- Purpose: keep the inner ring of a 6306 ball bearing tight against its shaft shoulder in a geared servo motor. No groove or thread may be cut in the shaft here, as it bends most at this place.
- Shaft: 30.002 to 30.011 diameter, plain for 11 in front of the ring's face.
- Ring: bear on the inner ring only, which is about 43 across its face.
- Around it: a fixed bore of 42, which opens to 62 over the last 4 before the bearing.
- A shaft seal begins 13 in front of the ring's face.
- Load: 2.3 kN of thrust from a helical gear, in seconds-long peaks, without any play.
- 1,500 a year.

With neither groove nor thread allowed, only friction can hold the thrust, so the collar is shrunk on.

It is 40 outside, which clears the 42 bore by 1 a side and stays on the inner ring. It is 11 long, as the plain seat allows. The bore is 29.95 H7. At the loosest pairing 0.031 of interference is left: 47 MPa on 980 mm² at a friction of 0.12 holds 5.5 kN, more than twice the thrust.

At the tightest, 0.061, the hoop stress at the bore is about 330 MPa with 92 MPa of pressure on top. Plain carbon steel would be near yielding, so the bar is 42CrMo4, bought quenched and tempered.

The end that meets the ring is faced in the same chucking as the bore, so it bears all round. That end has 0.6 chamfers inside and out.

The part in CadQuery (millimetres):

```python
"""Bearing collar. Its end at z = RETAINER_L lies against the inner ring."""

import cadquery as cq

LEAD_IN = 0.6
FRONT_BEARING = (30, 72, 19)  # 6306
BEARING_TIGHT = 0.01
RETAINER_D, RETAINER_L, RETAINER_SHRINK = 40, 11, 0.06

RETAINER_BORE = FRONT_BEARING[0] + BEARING_TIGHT - RETAINER_SHRINK

collar = (
    cq.Workplane("XY")
    .circle(RETAINER_D / 2)
    .circle(RETAINER_BORE / 2)
    .extrude(RETAINER_L)
    .faces(">Z")
    .edges()
    .chamfer(LEAD_IN)
)

result = collar
```
